- Insulates the flat end of a chiller's evaporator head, which runs near 2 °C outdoors and would drip.
- Datum: the head's axis; y level, z upright.
- The end face is about 650 mm across. A foam sleeve round the head, 760 mm inside and 780 mm outside, ends level with it.
- Round bosses stand 30 mm out of the face and must stay reachable: 163 mm at (100, 195), 84 mm at (90, −220), and 36 mm at (50, 60) and (110, 60). Each has a 6 mm fillet at its foot.
- Five screw heads lie sunk below the face.
- It goes on after the leak test, when pipes already stand on the two largest bosses, and before the sensors are screwed in.
- 120 a year.

The cold face and the open end of the sleeve both need closing, and one flat disc does it, but for a ring round each boss. It is 780 mm across, to lie on the sleeve's edge and finish flush with its outside. The sunk screws need no cut-outs and are covered too.

Elastomeric foam of 20 mm is soft enough to glue down by hand. The bosses still stand 10 mm proud of it, so the sensors can be screwed in. As the pipes are already there, the disc is slit by hand from the holes to its edge, and glued shut round them.

Four holes let the bosses through: 175, 96 and twice 48 mm. Each is 12 mm over its boss, which clears the fillet at the foot, so the disc lies flat. Left open, the 6 mm ring of cold metal round each boss would still drip. So before the disc goes on, each boss is wound with two turns of self-adhesive elastomeric foam tape, 3 mm thick and laid without stretching, which fill the ring, and the disc is then glued to the tape. The tape is trimmed to 24 mm wide, to run from the top of the fillet to the boss's end: any wider, it would lift the disc off the face or stand in a spanner's way. Each disc takes about 2.2 m of it. The narrowest strip of foam, between the two sensor holes, is only 12 mm wide and must be handled with care. The disc is cut from sheet by a computer-guided knife, with no cutting die to buy. It must not be cut by laser: such foam often contains PVC, which then gives off poisonous, corrosive hydrogen chloride. Notes in the model say so, and call for the tape.

The model, in CadQuery:

```python
"""Head lagging end."""

import cadquery as cq

JACKET_T = 10
FOAM_T = 20
HEAD_D = 760
HEAD_PORT_Y = 90
HEAD_PORT_Z = 220
HEAD_OUTLET = (100, 195)  # y and z of the suction port
CAST_FILLET = 6
HEAD_SENSOR_Y = (50, 110)
HEAD_SENSOR_Z = 60
BOSS_D = 26
SUCTION_D = 133
INLET_D = 54


def head_bosses():
    """Diameter and place of the suction, liquid and sensor bosses."""
    return [
        (SUCTION_D + 30, *HEAD_OUTLET),
        (INLET_D + 30, HEAD_PORT_Y, -HEAD_PORT_Z),
        *[(BOSS_D + 10, y, HEAD_SENSOR_Z) for y in HEAD_SENSOR_Y],
    ]


foam = cq.Workplane("YZ").circle(HEAD_D / 2 + JACKET_T)
for d, y, z in head_bosses():
    # Clears the fillet; two turns of 3 mm foam tape, 24 wide, round the boss fill the gap
    foam = foam.moveTo(y, z).circle(d / 2 + CAST_FILLET)

# Cut by knife, never by laser: the foam may contain PVC, which gives off hydrogen chloride
result = foam.extrude(FOAM_T)
```
